- One of three planets in the slow stage of a nutrunner's gearbox; 900 a year.
- Meshes with a 15-tooth sun, profile shift +0.5, and a 60-tooth ring without shift. Module 0.6, pressure angle 20 degrees.
- Its axis runs on an 11.4 mm radius about the sun's.
- Turns on a 6 h5 pin with two needle cages, 6 x 9 x 10, side by side.
- Sits in a carrier window 20.2 mm long.
- The pin carries 3.5 kN at full torque, in the last turn of each of a million bolts.
- Grease lubrication. The shop cuts gears but can't grind their flanks.

The ring and the orbit fix the tooth count: 60 − 2 × 11.4 / 0.6 = 22, without shift. The pin's 3.5 kN splits into about 1.75 kN on the sun's side and the same on the ring's, so I use the whole window: 20 mm of face with 0.1 play at each end.

The needles run directly in the gear, as there is no room for a bearing ring. The root circle is 11.7 mm and the bore 9.01, which leaves a rim of 1.35 mm. That is thin, so the 16MnCr5 is carburised only 0.2 deep and keeps a tough core between teeth and bore.

The blank is turned to 14.4, hobbed and hardened, and then the bore is ground to G6 as a raceway. The flanks stay as hobbed. Chamfers of 0.3 on bore and tips keep burrs away from the needles and the carrier.

The model, in build123d:

```python
"""Second planet."""

import math
from collections import namedtuple
from build123d import *

Gear = namedtuple("Gear", "module teeth shift backlash inner", defaults=[False])


def polar(radius, angle):
    return radius * math.cos(math.radians(angle)), radius * math.sin(math.radians(angle))


def tip_d(gear):
    """Diameter of a gear's blank, or of the bore that inner teeth are broached in."""
    return gear.module * (gear.teeth + 2 * gear.shift + (-1.8 if gear.inner else 2))


def length_of(steps):
    return sum(step[1] for step in steps)


PLANET = Gear(0.6, 22, 0, 0.03)
PLANET_BORE = 9.01  # G6; on an h5 pin the needles have 0.005 to 0.023 of play
PLANET_2_L = 20


def corners(steps, start=0, bore=False):
    """The corners (radius, z) of a stepped shaft or bore."""
    points, z, way = [], start, 1 if bore else -1
    for d, length, *chamfers in steps:
        r0, r1 = (v / 2 for v in (d if isinstance(d, tuple) else (d, d)))
        c0, c1 = chamfers or (0, 0)
        for point in (r0 + way * c0, z), (r0, z + c0), (r1, z + length - c1), (r1 + way * c1, z + length):
            if not points or math.dist(point, points[-1]) > 1e-6:
                points.append(point)
        z += length
    return points


def half_section(outside, inside=None, start=0):
    with BuildSketch(Plane.XZ) as section:
        with BuildLine():
            Polyline(corners(outside, start) + corners(inside or [(0, length_of(outside))], start, True)[::-1], close=True)
        make_face()
    return section.sketch


def gap_flank(gear, count):
    """Points (radius, angle) up one side of a tooth gap; the gap's middle is at angle 0."""
    m, z, shift, backlash, inner = gear
    pitch, pressure = m * z / 2, math.radians(20)
    base = pitch * math.cos(pressure)
    low = pitch + m * (shift - (0.95 if inner else 1.25))
    high = pitch + m * (shift + (1.25 if inner else 1.05))
    half = (math.pi / 2 + 2 * shift * math.tan(pressure) + (backlash if inner else -backlash) / m) / z + math.tan(pressure) - pressure
    radii = [max(low, base) + (high - max(low, base)) * (k / (count - 1)) ** 1.5 for k in range(count)]
    teeth = [(r, math.degrees(half - math.tan(a := math.acos(base / r)) + a)) for r in radii]
    teeth = [(low, teeth[0][1])] * (low < base) + teeth
    return teeth if inner else [(r, 180 / z - angle) for r, angle in teeth]


def tooth_gaps(gear):
    """All the gaps of a spur gear or spline. Outer teeth have a tooth on +x, inner teeth a gap."""
    flank = gap_flank(gear, 3)
    left, right = ([polar(r, side * angle) for r, angle in flank] for side in (1, -1))
    opening = (flank[0][0] - 0.3, 0) if gear.inner else (flank[-1][0] + 0.3, 0)
    mouth, floor = (0, -1) if gear.inner else (-1, 0)
    with BuildSketch() as gap:
        with BuildLine():
            for side in left, right:
                ThreePointArc(side[-3:])
                if len(side) > 3:
                    Line(side[:2])
            Line(left[floor], right[floor])
            Polyline(left[mouth], opening, right[mouth])
        make_face()
    first = 0 if gear.inner else 180 / gear.teeth
    return [gap.face().rotate(Axis.Z, first + 360 * k / gear.teeth) for k in range(gear.teeth)]


def cut_teeth(gear, z0, z1):
    extrude([gap.moved(Pos(0, 0, z0)) for gap in tooth_gaps(gear)], z1 - z0, dir=(0, 0, 1), mode=Mode.SUBTRACT)


def planet_blank(width):
    return [(tip_d(PLANET), width, 0.3, 0.3)], [(PLANET_BORE, width, 0.3, 0.3)]


width = PLANET_2_L

with BuildPart() as piece:
    revolve(half_section(*planet_blank(width)), Axis.Z)
    cut_teeth(PLANET, 0, width)

result = piece.part
```
